A drone's arm slides into a socket on the body and must be locked there by hand, without tools. This ring does the locking and stays on the arm.

Positions run outward along the arm from the end of the body's stub, in mm.

- Socket: a 74 mm flange up to 10, then a male thread 68 x 1.5 from 17 to 32, where its face ends.
- Arm: a 65.5 mm flange from 32 to 36 is pulled against that face. Behind it a 61 mm land runs to 44, then a 60 mm tube.
- The land has 72 dimples round it at 40, for an M4 x 6 ball plunger that warns of loosening.
- At peak lift, 92 N m tries to open the flange, up to 1.4 kN at one side.
- Wet, dusty hands; a stuck ring must still come loose.

300 a year.

The job is a nut with an inner lip. I turn it from 6061-T6, with outside, thread and lip in one chucking so that they run true to each other.

The lip is bored 61.6. It slides over land and tube, yet overlaps the 65.5 flange by almost 2 mm all round. It is 9 long, and its 6.2 mm of wall just takes the plunger. The thread engages over 15 mm, ten turns. One click is 5 degrees, or 0.02 mm of travel. A hand-tight ring stretches by less than 0.005 mm, so one click back already means that it no longer clamps, and in flight nobody feels that click. Every ring must therefore be tried by hand before each flight: if it clicks further on, it had slackened.

Outside, it matches the socket's 74. It starts at 11.6, so a 1.6 gap shows that it seats on the flange and not on the socket. A thin skirt, bored 70, carries the grip on to 63; the part between two grooves is knurled. Two 4 mm holes take a pin spanner if it sticks. Thread and lip keep their anodising, so no bare aluminium rubs on bare aluminium.

The model, in CadQuery:

```python
"""Collar."""

import cadquery as cq

LEAD = 0.5  # lead-in chamfer
COLLAR_D, COLLAR_END, FLANGE_T = 74, 63, 10
THREAD_D = 68
THREAD_START = 17
MOUTH = 32
SPIGOT_FLANGE_T = 4
FLANGE_END = MOUTH + SPIGOT_FLANGE_T
COLLAR_GAP, COLLAR_LIP, COLLAR_LIP_D, COLLAR_SKIRT_D = 1.6, 9, 61.6, 70
PLUNGER_Z = FLANGE_END + 4
PLUNGER_D = 4
SPANNER_HOLE, SPANNER_DEPTH = 4, 3  # for a pin spanner
GRIP_BAND = (24, 50)  # knurled between these two grooves


def half_section(*points):
    """The (radius, height) outline of a round piece, ready to revolve."""
    return cq.Workplane("XZ").polyline(points).close()


def radial_hole(angle, radius, z, diameter, depth):
    """A cutter for a hole that runs inward from a place on a round piece."""
    return (
        cq.Workplane("YZ", origin=(radius, 0, z))
        .circle(diameter / 2)
        .extrude(-depth)
        .rotate((0, 0, 0), (0, 0, 1), angle)
    )


COLLAR_START = FLANGE_T + COLLAR_GAP
COLLAR_OUT = [(COLLAR_D / 2 - LEAD, COLLAR_START), (COLLAR_D / 2, COLLAR_START + LEAD), (COLLAR_D / 2, COLLAR_END - LEAD), (COLLAR_D / 2 - LEAD, COLLAR_END)]
COLLAR_IN = [
    (COLLAR_SKIRT_D / 2, COLLAR_END), (COLLAR_SKIRT_D / 2, FLANGE_END + COLLAR_LIP), (COLLAR_LIP_D / 2, FLANGE_END + COLLAR_LIP),
    (COLLAR_LIP_D / 2, FLANGE_END), (THREAD_D / 2 + 0.2, FLANGE_END), (THREAD_D / 2 + 0.2, MOUTH), (THREAD_D / 2, MOUTH),
    (THREAD_D / 2, THREAD_START), (THREAD_D / 2 + 0.2, THREAD_START), (THREAD_D / 2 + 0.2, COLLAR_START)]
GRIP_GROOVE = (1.5, 0.6)  # width, depth

width, depth = GRIP_GROOVE
collar = half_section(*COLLAR_OUT, *COLLAR_IN).revolve(360, (0, 0, 0), (0, 1, 0))
for z in GRIP_BAND:
    groove = half_section((COLLAR_D / 2 - depth, z), (COLLAR_D, z), (COLLAR_D, z + width), (COLLAR_D / 2 - depth, z + width))
    collar = collar.cut(groove.revolve(360, (0, 0, 0), (0, 1, 0)))
collar = collar.cut(radial_hole(0, COLLAR_D / 2, PLUNGER_Z, PLUNGER_D, COLLAR_LIP))  # M4
for angle in (60, -60):
    collar = collar.cut(radial_hole(angle, COLLAR_D / 2, PLUNGER_Z + 0.5, SPANNER_HOLE, SPANNER_DEPTH))

result = collar
```
